This ring turns with a motor's shaft, and a fixed magnetic head reads the shaft's angle from it.
What it must do:
- Sit on a shaft seat of 40.04 mm diameter, 14 mm long, against a 46 mm shoulder (z = 0). It goes on from the free end and may not slip.
- Give 256 signal periods a turn to a head made for steel teeth of module 0.4.
- Give one index pulse a turn. The head's index face covers z = 6.5 to 10 and lies 1.1 mm nearer the axis than its main face, which covers the rest from z = 0.
- Leave a gap of 0.15 mm at both faces; the head can be shifted radially.
- Run at up to 7,000 rpm, in a dry, closed room.

The head senses magnetic steel, and C45 also machines cleanly. With 256 teeth of module 0.4 the tip diameter is 0.4 × 258 = 103.2 mm. Such fine, regular teeth are hobbed, with the ring held on its ground bore so that they run true to the shaft.

The teeth take the first 5 mm of a 10 mm long ring. Behind them lies a plain track of 50.5 mm radius, 1.1 mm below the tips, so both faces of the head get the same gap. It is also 0.2 mm below the teeth's roots, which lets the hob run out without marking it. One notch, 2 mm wide and 2 mm deep, gives the index pulse.

The 40 mm bore is 0.04 mm smaller than the shaft. Warming the ring by about 90 K opens it that far, so some 120 K lets it drop on. A 0.5 mm chamfer at the shoulder end guides it.

CAD program (CadQuery, mm):

```python
"""Sensor ring."""

import math
import cadquery as cq

TEETH, MODULE = 256, 0.4
RING_TIP_R = MODULE * (TEETH + 2) / 2
RING_BORE, RING_LENGTH, RING_FACE = 40, 10, 5
INDEX_R, INDEX_NOTCH, INDEX_DEEP, INDEX_FACE = 50.5, 2, 2, 3.5  # a plain track behind the teeth, with one notch a turn


def polar(radius, degrees):
    return radius * math.cos(math.radians(degrees)), radius * math.sin(math.radians(degrees))


root_r, pitch_r = RING_TIP_R - 2.25 * MODULE, TEETH * MODULE / 2
flank = math.tan(math.radians(20))
half = [(r, math.degrees((math.pi * MODULE / 4 + (pitch_r - r) * flank) / pitch_r)) for r in (root_r, RING_TIP_R)]
tooth = [(r, -a) for r, a in half] + half[::-1]
ring = (
    cq.Workplane("XY")
    .polyline([polar(r, a + 360 * k / TEETH) for k in range(TEETH) for r, a in tooth])
    .close()
    .extrude(RING_FACE)
    .faces(">Z")
    .workplane(origin=(0, 0, 0))
    .circle(INDEX_R)
    .extrude(RING_LENGTH - RING_FACE)
    .faces(">Z")
    .workplane(origin=(0, INDEX_R, 0))
    .slot2D(2 * INDEX_DEEP, INDEX_NOTCH, 90)
    .cutBlind(-INDEX_FACE)
    .faces(">Z")
    .workplane(origin=(0, 0, 0))
    .hole(RING_BORE)
    .faces("<Z")
    .edges("%CIRCLE")
    .chamfer(0.5)
)

result = ring
```
